The casing of a turbomolecular pump is pulled down onto its blade stack by a flange at its foot. Heights are from the top of the base's rim.
- Base: rim 316 mm across; spigot 271.9 mm across, up to 14 mm. An O-ring in it, between 6 and 10.4 mm, stands out to about 273.7 mm and must seal on the flange.
- Base threads: 12 of M8 on a 302 mm circle, from 15°. The screws are M8x30 with 13 mm heads, and pull 6 kN each.
- The flange must stay 1 mm clear of the rim, so that all this force reaches the stack.
- Casing shell: 286 mm outside, 272 mm bore, its lower end at 12 mm. Inside, that end is bevelled 5.5 mm deep over 8 mm, for a weld made from inside.
- A rotor burst twists the joint with up to 48 kN m.
- Vacuum with chlorine and fluorides inside, room air outside.
- Yearly need: 400.

Because the flange never touches the rim, a face seal would have nothing to close on. It seals radially instead, on a 272 mm bore round the spigot. The bore's mouth opens to 275.2 mm and tapers over 4 mm, so it passes over the O-ring before squeezing it.

The flange is turned from 304 stainless, drilled on the mill, and welded to the shell in a 2 mm socket. The bore is finished after welding.

At 13 mm thick, with the 1 mm gap, it leaves 16 mm of each 30 mm screw in the base, two diameters. The 316 mm outside just carries the screw heads, which clear the shell by 1.5 mm.

In a burst each screw pushes sideways with 48,000 / 0.151 / 12 = 26.5 kN. Over 8 x 13 mm that is 255 MPa. It is above the steel's yield of about 210 but half its strength of 515, so the holes may dent but should hold.

The model, in build123d:

```python
"""Foot flange. Heights here are from its underside, 1 mm above the base's rim."""

from collections import namedtuple
from build123d import *

Holes = namedtuple("Holes", "circle n start")
SHELL_D = 286
RIM_D = 316
FOOT_T = 13
FOOT_HOLES = Holes(302, 12, 15)
SHELL_BORE = 272
SHELL_SOCKET = 2
SEAL_LEAD = (1.6, 4)
RING_PLAY = 0.1
Thread = namedtuple("Thread", "pitch clear counterbore head key")
M = {2.5: Thread(0.45, 2.9, 5, 4.5, 2), 3: Thread(0.5, 3.4, 6, 5.5, 2.5), 4: Thread(0.7, 4.5, 8, 7, 3), 5: Thread(0.8, 5.5, 10, 8.5, 4),
     6: Thread(1, 6.6, 11, 10, 5), 8: Thread(1.25, 9, 15, 13, 6), 10: Thread(1.5, 11, 18, 16, 8), 12: Thread(1.75, 13.5, 20, 18, 10)}


def section(*corners, datum=0):
    """Half section of a round piece. A corner is (r, z), or (r, z, chamfer or fillet, size)."""
    with BuildSketch(Plane.XZ, mode=Mode.PRIVATE) as sketch:
        with BuildLine():
            Polyline([(r, z - datum) for r, z, *_ in corners], close=True)
        make_face()
        for r, z, blend, size in (corner for corner in corners if len(corner) > 2):
            blend(sketch.vertices().sort_by_distance((r, z - datum))[0], size)
    return sketch.sketch


def circle_of(holes, z=0, facing=Location()):
    return [Rot(0, 0, holes.start + 360 * i / holes.n) * Pos(holes.circle / 2, 0, z) * facing for i in range(holes.n)]


def foot_section(stock=0):
    socket, bore, seat, (deep, long) = (SHELL_D + RING_PLAY) / 2, SHELL_BORE / 2, FOOT_T - SHELL_SOCKET, SEAL_LEAD
    return section((bore + deep, 0), (RIM_D / 2, 0, chamfer, 1), (RIM_D / 2, FOOT_T, chamfer, 0.5), (socket, FOOT_T), (socket, seat),
                   (bore - stock, seat), (bore - stock, long * (deep + stock) / deep))


with BuildPart() as flange:
    revolve(foot_section())
    with Locations(circle_of(FOOT_HOLES)):
        Hole(M[8].clear / 2)

result = flange.part
```
